This is the toothed disc nearer the hull in a robot's track sprocket. There are two per robot, so 4,000 a year. A hexagon hub, 12.7 mm across flats, passes through its centre and drives it. Three M3 posts, 4.7 mm across flats, stand on a 13 mm radius at 120 degrees and carry half the torque on to a matching outer disc. An M4 screw, locked with thread glue, clamps the outer disc to the hub's end.

The track has pins 9.1 mm apart under pull, 18 to a turn, in round knuckles of 3.6 mm diameter. The teeth enter windows 3.8 mm wide in the links, and the tread's outer face is 3.4 mm beyond the pins. Stall torque is 0.59 N m, which is 22.5 N at the pins. Dust and grit from floors get in.

Eighteen pins at 9.1 mm put the pin circle at a radius of 26.2 mm. The tooth gaps are 2 mm radius seats on that circle, a little larger than the knuckles, and open outward with 32 degree flanks so that links can leave freely. The tips stand 2.3 mm beyond the pin circle. Midway along a link that is 2.7 mm past the straight line between its pins, still 0.7 mm inside the tread's 3.4.

At 1.9 mm thick the disc leaves about 0.9 mm each side in the link's window. A tooth is 4.5 mm wide at the pin circle. Even with all 22.5 N on its tip it sees only some 8 MPa there, so 5052 aluminium is enough. It's laser-cut, tumbled and anodised black.

The centre is a 13.1 mm hexagon, which slides over the hub but by itself allows about 3 degrees of turn each way. The M4 screw holds the sprocket against that: tightened to 1.2 N m it pulls about 1,500 N. Its 8 mm head presses the outer disc on the hub's end at a mean radius of about 3.3 mm, which at a friction of 0.15 resists 0.74 N m, against 0.59 at stall. If it works loose, the play returns, though the hexagon still drives. Three windows between the post holes save weight and leave a 5 mm rim.

The model, in CadQuery:

```python
"""Inner sprocket disc. The hub's hexagon drives this disc, and the posts carry the torque on to the outer one."""

from math import cos, pi, radians, sin, sqrt, tan
import cadquery as cq

M3_CLEAR = 3.4
CUT_PLAY = 0.4  # in laser-cut openings
LINK_PITCH = 9
PIN_PLAY = 0.2
TAUT_PITCH = LINK_PITCH + PIN_PLAY / 2  # under pull each pin bears on the far side of its eye; the loop and the sprockets are laid out to this
TEETH, TIP_R, SEAT_R, FLANK_ANGLE = 18, 28.5, 2, 32
DISC_T = 1.9
POST_R = 13
DISC_WINDOW_R, DISC_WINDOW_CHORD = 19, 10
PITCH_R = TAUT_PITCH / 2 / sin(pi / TEETH)
HUB_AF = 12.7

SPROCKET_POSTS = [(POST_R * cos(radians(a)), POST_R * sin(radians(a))) for a in (0, 120, 240)]
middle = cq.Workplane("XY").polygon(6, (HUB_AF + CUT_PLAY) / cos(pi / 6)).extrude(DISC_T)

lean = radians(FLANK_ANGLE)
foot = (PITCH_R - SEAT_R * sin(lean), SEAT_R * cos(lean))
tip = (foot[0] + 3.5, foot[1] + 3.5 * tan(lean))
gap = (
    cq.Workplane("XY")
    .moveTo(*tip)
    .lineTo(*foot)
    .threePointArc((PITCH_R - SEAT_R, 0), (foot[0], -foot[1]))
    .lineTo(tip[0], -tip[1])
    .close()
    .extrude(DISC_T)
)
gaps = cq.Workplane("XY").polarArray(0, 0, 360, TEETH).eachpoint(lambda loc: gap.val().moved(loc))

half_chord = sqrt(DISC_WINDOW_R**2 - DISC_WINDOW_CHORD**2)
window = (
    cq.Workplane("XY")
    .moveTo(DISC_WINDOW_CHORD, -half_chord)
    .threePointArc((DISC_WINDOW_R, 0), (DISC_WINDOW_CHORD, half_chord))
    .close()
    .extrude(DISC_T)
    .edges("|Z")
    .fillet(1.5)
)
windows = (
    cq.Workplane("XY")
    .polarArray(0, 60, 360, len(SPROCKET_POSTS))
    .eachpoint(lambda loc: window.val().moved(loc))
)

posts = cq.Workplane("XY").pushPoints(SPROCKET_POSTS).circle(M3_CLEAR / 2).extrude(DISC_T)

disc = (
    cq.Workplane("XY")
    .circle(TIP_R)
    .extrude(DISC_T)
    .cut(gaps)
    .cut(windows)
    .cut(posts)
    .cut(middle)
)

result = disc
```
